Two of these slide side by side in a gripper's head, one turned by 180°. x is from the centre plane, y outward from the axis, z down from the head's back. Travel is 8 mm in, 7 mm out.

- Head: channel to x 12.25; floor at z 5, at 6.8 within x 4.25; lower edge z 21.
- 2 mm crossed rollers: rows at x 11.85, z 8.5 and 15.5, cages 36 long; rows at x 0, z 11.8 and 18.3, shared with the other jaw, cages 28 long. All cages are 5 high and 0.5 thick. A sheet 0.6 thick, held by the head, stands between the two sliders and keeps the middle cages within 0.2 of y 0.
- Rack: x 4.5 to 8.5, z 5.3 to 9.3, 32 long, 1.5 mm pins at x 6.5, y ±14.3. An 11 mm pinion turns on the axis.
- Stops: 3 mm pins at x 0, y ±10.5, down to z 9.
- End plate: M2 at x 6.7, z 7.5 and 18.5.
- Fingertip, centred at x 0: face z 28, M3 at x ±6.5, y 14, 2.5 mm dowel at y 16.5. It grips with 100 N at z 48.

3,000 a year.

100 N acts 41 mm below the rack that pushes the jaw, so the slider is made long: 46 mm, 11.05 wide and 15.5 high. Every roller stays between its tracks over the whole travel. The Vs are milled in 16MnCr5, case-hardened and ground.

A gap of 0.8 mm is left between the two sliders for the middle cages. At the tail a land 0.65 mm proud ends the outer cages' run.

The rack lies in a pocket open at the top, 38.9 mm long. Its ends meet the stop pins at exactly 8 mm in and 7 mm out, so no extra stops are needed. 1.9 mm of steel stays between the pocket and the upper outer V, and 1.5 mm over the upper middle one.

The fingertip must sit on the centre plane, but the slider lies beside it. So a block 24.5 wide, 15.5 long and 6.6 high reaches over the neighbour with 0.6 mm of air. At its neck the gripping force bends with 2.7 N m, only 6 MPa.

CAD program (CadQuery, mm):

```python
"""Jaw. A slider in one half of the channel, with the jaw block that reaches over its neighbour.

Here z counts up from the head's back, so the brief's depths are negative.
"""

import math
import cadquery as cq

LEAD = 0.5  # added to the depth of the pin holes
PITCH = {2: 0.4, 2.5: 0.45, 3: 0.5, 4: 0.7, 5: 0.8}
RUN_OUT = 2  # pitches of core hole under a thread
PIN_ROOM = 0.7  # drilled beyond a reamed depth
PRESS = 0.01  # reamed under size where an m6 dowel is pressed in


def both_sides(*points):
    return [(side * x, y) for x, y in points for side in (1, -1)]


SMALL_DOWEL = (2.5, 6)
HEAD_W = 38
HEAD_H = 21
CHANNEL_W, FLOOR_T, RIDGE_W, RIDGE_T = 24.5, 5, 8.5, 6.8
RACE_Z, RACE_GAP = (-8.5, -15.5), 0.8
RACE_X = (CHANNEL_W - RACE_GAP) / 2
RACE_LEAD = 0.3  # lead-in of the raceways' ends
MIDDLE_Z = (-11.8, -18.3)  # their Vs run out through the slider's tail for the grinding wheel
STOP_PIN = (3, 8)
STOP_Y = 10.5
CLOSE, OPEN = 8, 7  # each jaw's travel from here: 30 in all
RUN = 0.3  # room between slider and head
BAR_X, BAR_Y, TAIL_CHAMFER = (RACE_GAP / 2, CHANNEL_W / 2 - RACE_GAP), (-22, 24), 0.8
BAR_TOP, BAR_STEP, BAR_BOTTOM = -FLOOR_T - RUN, -RIDGE_T - RUN, -20.8
BLOCK_W, BLOCK_Y, BLOCK_TOP, JAW_FACE = 24.5, 8.5, -21.4, -28
CAGE_STOP = (0.65, 1.5)  # land at the tail that ends the cages' run
END_HOLES = [(6.7, -7.5), (6.7, -18.5)]
END_THREAD = 3.6
TAIL_HOLE = (1.6, 1.8)
RACK_BACK = 8.5
RACK_H = 4
RACK_Z = -9.3
RACK_POCKET_R = 2.2
RACK_PINS, RACK_PIN = [(6.5, 14.3), (6.5, -14.3)], (1.5, 8)
STOP_REACH = STOP_Y + math.sqrt((STOP_PIN[0] / 2) ** 2 - BAR_X[0] ** 2)
RACK_POCKET_Y = (-STOP_REACH - OPEN, STOP_REACH + CLOSE)
ROLLER_D = 2
FINGER_SCREWS = both_sides((6.5, 14))
FINGER_THREAD = 7.6
FINGER_PIN = (0, 16.5)


def sink(places, d, depth):
    """Round holes along the normal of the places' workplane; a negative depth goes against it."""
    return places.circle(d / 2).extrude(depth)


def core_depth(m, depth):
    return depth + RUN_OUT * PITCH[m]


def tapped(places, m, depth):
    return sink(places, m, depth).union(sink(places, m - PITCH[m], core_depth(m, depth)))


def dowel_hole(places, d, depth):
    return sink(places, d, depth).union(sink(places, round(d - 0.2, 1), depth + PIN_ROOM))


def lead_in(x, z, d, size=LEAD):
    """A cone that opens the end of a raceway at the front."""
    return cq.Solid.makeCone(d / 2 + size, d / 2, size, cq.Vector(x, BAR_Y[1], z), cq.Vector(0, -1, 0))


def span(x, y, z):
    """A block between two x, two y and two z."""
    return (
        cq.Workplane("XY")
        .box(x[1] - x[0], y[1] - y[0], z[1] - z[0], centered=False)
        .translate((x[0], y[0], z[0]))
    )


def across(width):
    return -width / 2, width / 2


def race(x, z, play=0):
    """The square that a row of rollers runs in: half of it is the V groove on either side."""
    return (
        cq.Workplane("XZ", origin=(x, BAR_Y[1], z))
        .polygon(4, math.sqrt(2) * (ROLLER_D - 2 * play))
        .extrude(BAR_Y[1] - BAR_Y[0])
    )


# the bar
jaw = span((BAR_X[0], BAR_X[1] + CAGE_STOP[0]), BAR_Y, (BAR_BOTTOM, BAR_TOP))
jaw = jaw.cut(span((0, RIDGE_W / 2 + RUN), BAR_Y, (BAR_STEP, 0)))
for z in MIDDLE_Z:
    jaw = jaw.cut(race(0, z))
for z in RACE_Z:  # the same V, drawn larger so that it opens on through the tail's land
    jaw = jaw.cut(race(RACE_X + RACE_GAP * math.sqrt(2), z, -RACE_GAP))

# room for the roller cages, and the tail's chamfer
jaw = jaw.cut(
    span((BAR_X[1], HEAD_W), (BAR_Y[0] + CAGE_STOP[1], BAR_Y[1]), (BAR_BOTTOM, BAR_BOTTOM + HEAD_H))
)
jaw = jaw.cut(
    cq.Workplane("XY", origin=(0, 0, BAR_BOTTOM))
    .polyline(
        [
            (BAR_X[0], BAR_Y[0]),
            (BAR_X[0] + TAIL_CHAMFER, BAR_Y[0]),
            (BAR_X[0], BAR_Y[0] + TAIL_CHAMFER),
        ]
    )
    .close()
    .extrude(HEAD_H)
)

# the jaw block and its neck
jaw = jaw.union(span(BAR_X, (BLOCK_Y, BAR_Y[1]), (BLOCK_TOP, BAR_BOTTOM)))
jaw = jaw.union(span(across(BLOCK_W), (BLOCK_Y, BAR_Y[1]), (JAW_FACE, BLOCK_TOP)))

# the rack's pocket and pins
jaw = jaw.cut(
    span((-RACK_POCKET_R, RACK_BACK), RACK_POCKET_Y, (RACK_Z, 0)).edges("|Z").fillet(RACK_POCKET_R)
)
rack_pins = cq.Workplane("XY", origin=(0, 0, RACK_Z)).pushPoints(RACK_PINS)
jaw = jaw.cut(sink(rack_pins, RACK_PIN[0], -(RACK_PIN[1] - RACK_H + LEAD)))

# the two ends
front = cq.Workplane("XZ", origin=(0, BAR_Y[1], 0)).pushPoints(END_HOLES)
jaw = jaw.cut(tapped(front, 2, END_THREAD))
for z in RACE_Z:
    jaw = jaw.cut(cq.Workplane(obj=lead_in(RACE_X, z, ROLLER_D, RACE_LEAD)))
tail = cq.Workplane("XZ", origin=(0, BAR_Y[0], 0)).pushPoints(END_HOLES)
jaw = jaw.cut(sink(tail, TAIL_HOLE[0], -TAIL_HOLE[1]))

# the finger's screws and pin
finger_screws = cq.Workplane("XY", origin=(0, 0, JAW_FACE)).pushPoints(FINGER_SCREWS)
jaw = jaw.cut(tapped(finger_screws, 3, FINGER_THREAD))
finger_pin = cq.Workplane("XY", origin=(0, 0, JAW_FACE)).pushPoints([FINGER_PIN])
jaw = jaw.cut(dowel_hole(finger_pin, SMALL_DOWEL[0] - PRESS, SMALL_DOWEL[1] / 2 + LEAD))

result = jaw
```
